Design a door for the hanging bays of a wardrobe, needed hinged on the left and on the right in equal numbers, 20,000 a year in all. The bay is 430 mm clear between 15 mm uprights, and the next front laps the shared upright by 2 mm. The door must cover the carcass from the bottom board's underside, 70 mm above the floor, and stay under a cornice at 1,972 mm. From a datum 1,018 mm above the floor, four hinges sit 288 and 832 mm up and down. Each has a 35 mm cup, 11.5 mm deep, centred 21.5 mm from the door's finished edge, with two screws 52 mm apart and 5.5 mm further in. A bar handle with fixings 128 mm apart is centred on the datum and takes a 100 N tug. The door is wiped with a damp cloth.

One door can serve both hands if it works upside down. So the hinges and handle are placed evenly about mid height, and the left door turned over is the right one.

The finished size is 1,900 × 434 mm. It laps each upright by 2 mm and leaves 4 mm under the cornice. The board is oak-faced 15 mm MDF, sawn 2 mm small all round for thick edge band, so no painting is needed.

Cup bores 12 mm deep leave 3 mm behind the show face. Toward the edge only 4 mm remains, half of it band, which is the door's weak spot. The door weighs about 9 kg, and its overhang pulls on the top hinge with only 90 × 210 / 1,664 = 11 N.

The handle holes are 4.5 mm, 22 mm from the free edge.

CAD program (CadQuery, mm):

```python
"""Tall door. Turned upside down, the left door is the right one."""

import cadquery as cq

WIDTH = 1350
BOARD = 15
FRONT_BAND = 2
INNER = WIDTH - 2 * BOARD
BAY = (INNER - 2 * BOARD) / 3
GRID = 32
BLIND = 12
PILOT_D = 2.5
DOOR_GAP = 11
OVERLAY = (BOARD - DOOR_GAP) / 2
FRONT_W = BAY + 2 * OVERLAY
FRONT_Z = 68
DOOR_H = 1900
HANDLE_CC = 128
HANDLE_CLEAR_D = 4.5
HANDLE_IN = 22
HANDLE_Z = FRONT_Z + DOOR_H / 2
CUP_D = 35
CUP_EDGE = 4
CUP_SCREW_CC = 52
CUP_SCREW_OFF = 5.5
CUP_IN = CUP_EDGE + CUP_D / 2
TALL_HINGE_Z = [HANDLE_Z + i * GRID for i in (-26, -9, 9, 26)]
BOTH = (-1, 1)

hinge_z = TALL_HINGE_Z

door = (
    cq.Workplane("XZ")
    .moveTo(FRONT_W / 2, 0)
    .rect(FRONT_W - 2 * FRONT_BAND, DOOR_H - 2 * FRONT_BAND)
    .extrude(BOARD)
    .pushPoints([(CUP_IN, z - HANDLE_Z) for z in hinge_z])
    .circle(CUP_D / 2)
    .cutBlind(BLIND)
    .pushPoints([(CUP_IN + CUP_SCREW_OFF, z - HANDLE_Z + s * CUP_SCREW_CC / 2) for z in hinge_z for s in BOTH])
    .circle(PILOT_D / 2)
    .cutBlind(BLIND)
    .pushPoints([(FRONT_W - HANDLE_IN, s * HANDLE_CC / 2) for s in BOTH])
    .circle(HANDLE_CLEAR_D / 2)
    .cutBlind(BOARD)
)

result = door
```
